The rails and rack of a palletizing arm's lift must be shielded from card dust and knocks by cartons. The carriage wraps round the shield and slides along it at 600 mm/s, so its front can have no slot. 200 a year.

- Two end pieces, 2,761 mm apart, close top and bottom. The column between them may be 3 mm long or short.
- Each has a rib behind the shield, 292 mm wide, with three M5 threads: at the middle and 104 mm to each side, 9 mm from the end piece's inner face.
- The carriage leaves a passage 310 mm wide and 18 mm deep.
- In this passage, plastic pads guide the shield from front and rear, 134 mm to each side of the middle. Their faces are 3.5 mm apart; the front ones stand 2.5 mm out of the passage's front wall.

A single sheet, laser cut and folded on the brake, gives an unbroken front nearly 2.8 m high. It is S355, which dents less easily than milder sheet, and powder coated.

At 2.5 mm thick it leaves 0.5 mm at each pad. It is 306 mm wide, so 2 mm stay free at each side. A flat sheet would be floppy between its ends, so both edges are folded back 13 mm. The lips end 2 mm short of the passage's rear wall.

Length is the awkward part, because the column varies by 3 mm. The shield is 2,756 mm long and hangs by three round holes, 1 mm under the upper end piece. About 4 mm remain below, and there the screws stand in open slots that let it move 4 mm either way. It weighs about 17 kg, which three M5 screws carry easily.

The part in CadQuery (millimetres):

```python
"""Cover. Hangs by the round holes at its top; the screws at its foot stand in open slots.

Drawn lying on its front: x runs up the column from the cover's lower edge, and z to the rear.
"""

import cadquery as cq

TUBE_Z = 366
CAP_Z = 3125
CAP_T = 6
COVER_W = 306
COVER_T = 2.5
COVER_LIP = 13
COVER_BEND = 4
COVER_SCREW_PITCH = 104
END_BRIM = 4
END_SCREW = 13
END_GAP, HUNG_GAP = 4, 1  # below and above the cover, to the end pieces, for a column that is 3 long or short; the cover hangs from the upper one
COVER_Z, BRIM_Z = TUBE_Z + END_BRIM + END_GAP, CAP_Z + CAP_T
COVER_L = BRIM_Z - HUNG_GAP - COVER_Z
CLEAR = {3: 3.4, 4: 4.5, 5: 5.5, 6: 6.6, 8: 9, 10: 11, 12: 13.5, 16: 17.5}

COVER_SCREW_Y = (-COVER_SCREW_PITCH, 0, COVER_SCREW_PITCH)
COVER_HOLES, COVER_SLOTS = ([(z - COVER_Z, y) for y in COVER_SCREW_Y] for z in (BRIM_Z + END_BRIM - END_SCREW, TUBE_Z + END_SCREW))

inside = (
    cq.Workplane("XY", origin=(0, 0, COVER_T))
    .box(COVER_L, COVER_W - 2 * COVER_T, COVER_LIP, centered=(False, True, False))
    .edges("|X and <Z")
    .fillet(COVER_BEND)
)
holes = cq.Workplane("XY").pushPoints(COVER_HOLES).circle(CLEAR[5] / 2).extrude(COVER_T)
slots = (
    cq.Workplane("XY")
    .pushPoints([(0, y) for y in COVER_SCREW_Y])
    .slot2D(2 * (COVER_SLOTS[0][0] + END_GAP) + CLEAR[5], CLEAR[5])
    .extrude(COVER_T)
)

cover = (
    cq.Workplane("XY")
    .box(COVER_L, COVER_W, COVER_LIP, centered=(False, True, False))
    .edges("|X and <Z")
    .fillet(COVER_BEND + COVER_T)
    .cut(inside)
    .cut(holes)
    .cut(slots)
)

result = cover
```
